- It carries the slide holder of a microscope sideways across the stage, 56 mm to the near side and 14 mm to the far side of its zero setting.
- Datum: optical axis and stage top.
- Groove in the 125 mm wide stage: 5 mm deep, 60 degree flanks. The slide's share of its mouth lies 35 to 47.5 mm behind the axis; a gib fills the rest.
- Holder: a flat plate on top, which must clear the stage by 0.2 mm. Its two M3 thumbscrews stand 41 mm behind the axis, 11 mm near and 39 mm far.
- Rack: 8 mm wide, fixed underneath, from 68 mm near to 14 mm far. Its two M2 screws stand 39.2 mm behind the axis, 45 mm near and 5 mm far.
- Stop: an M2 screw end rises 1.5 mm above the groove's floor, 47 mm behind and 42 mm near.
- A scale on the gib is read to 0.1 mm.
- Load: 111 N along the rack, against the stop.
- Ethanol, oil, 5 to 40 °C. 4,000 a year.

Straight travel depends on flanks that run true to each other and to the sole, so all three are milled in one set-up from flat 6061-T6 bar. Black anodising gives a harder running surface and no glare beside the specimen.

- **Height 5.2 mm.** The top stands 0.2 mm above the stage, and so the holder clears it without spacers.
- **Length 130 mm.** At the near end of travel about 68 mm is still in the groove.
- **Blunted dovetail.** The sharp lower edges are cut back to 17.7 mm overall and the ends rounded, so they neither dig into the groove nor cut fingers where the slide sticks out.
- **Stop slot.** It is 72 mm long, 2.4 mm wide and 1.7 mm deep; less the 2 mm screw, that gives 70 mm. At the end, 111 N on 2 x 1.25 mm is 44 MPa, low for this alloy.
- **Threads.** Two M3 for the holder and two M2 for the rack go right through, as 5.2 mm is too thin for blind holes.
- **Vernier.** Eleven lines at 0.9 mm read tenths.

The part in OpenSCAD (millimetres):

```openscad
// Cross slide. The optical axis is the z axis; +x is behind it and +y is the far side.
// z = 0 is the table that the microscope stands on, and the stage top is at z = 146.

$fn = 96;
eps = 0.01;

FILM = 0.01;  // the grease in a guide whose gib is set
DOVETAIL = tan(30);  // 60 degree guides
TICK = 0.15;  // depth of the engraved scales

RACK_M = 0.5;
STAGE_TEETH = 18;
STAGE_R = RACK_M * STAGE_TEETH / 2;
X_RACK_HOLES = [6, 56];  // along the rack
X_RACK_HOLE_X = 4.2;  // from the rack's pitch line
STAGE_Z = 146;
X_TRAVEL = [-56, 14];
CROSS_X = [35, 47.5];
CROSS_Z = [141, STAGE_Z + 0.2];
CROSS_Y = [-68, 62];
CONTROL_X = 30.5;
CONTROL_Y = -51;
X_STOP = [47, -42];
THUMB_AT = [[41, -11], [41, 39]];

X_SLOT = [X_STOP[1] - X_TRAVEL[1] + 0.19, X_STOP[1] - X_TRAVEL[0] - 0.19];  // from, to
X_SLOT_WIDTH = 2.381;
X_SLOT_DEPTH = 1.7;
CROSS_EDGE = 2.6;  // the dovetail's edges are blunted, and its ends rounded
CROSS_R = 4;

function flare(z, play) = (STAGE_Z - z) * DOVETAIL - play;

module cross_section(play = 0) {
    front = CROSS_X[0];
    rear = CROSS_X[1];
    z = CROSS_Z[0] + play;
    top = CROSS_Z[1];
    polygon([
        [front - flare(z, play), z],
        [rear + flare(z, play), z],
        [rear + flare(top, play), top],
        [front - flare(top, play), top]
    ]);
}

module dovetail() {
    translate([0, CROSS_Y[1], 0])
        rotate([90, 0, 0])
            linear_extrude(CROSS_Y[1] - CROSS_Y[0])
                cross_section(FILM);
}

module rounded_block() {
    translate([CROSS_X[0] - CROSS_EDGE, CROSS_Y[0], CROSS_Z[0]])
        linear_extrude(CROSS_Z[1] - CROSS_Z[0] + 1)
            offset(r = CROSS_R) offset(delta = -CROSS_R)
                square([CROSS_X[1] - CROSS_X[0] + 2 * CROSS_EDGE, CROSS_Y[1] - CROSS_Y[0]]);
}

module stop_slot() {
    translate([0, 0, CROSS_Z[0]])
        linear_extrude(X_SLOT_DEPTH)
            hull()
                for (y = X_SLOT)
                    translate([X_STOP[0], y]) circle(d = X_SLOT_WIDTH);
}

// Threaded hole through the slide, at its nominal size.
module tapped(at, size) {
    translate([at[0], at[1], CROSS_Z[0] - 0.5])
        cylinder(d = size, h = CROSS_Z[1] - CROSS_Z[0] + 1);
}

// A scale of V grooves; every fifth is longer.
module vernier(first, step, count, length, depth = TICK) {
    for (k = [0 : count - 1])
        translate(first + k * step)
            rotate([90, 0, -90])
                linear_extrude(length * (k % 5 == 0 ? 1.5 : 1))
                    polygon([[0, -depth], [depth + eps, eps], [-depth - eps, eps]]);
}

difference() {
    intersection() {
        dovetail();
        rounded_block();
    }
    stop_slot();
    for (y = X_RACK_HOLES)
        tapped([CONTROL_X + STAGE_R + X_RACK_HOLE_X, CONTROL_Y + y], 2);
    for (p = THUMB_AT)
        tapped(p, 3);
    vernier([CROSS_X[1] - 0.3, 9.5, CROSS_Z[1]], [0, 0.9, 0], 11, 2);
}
```
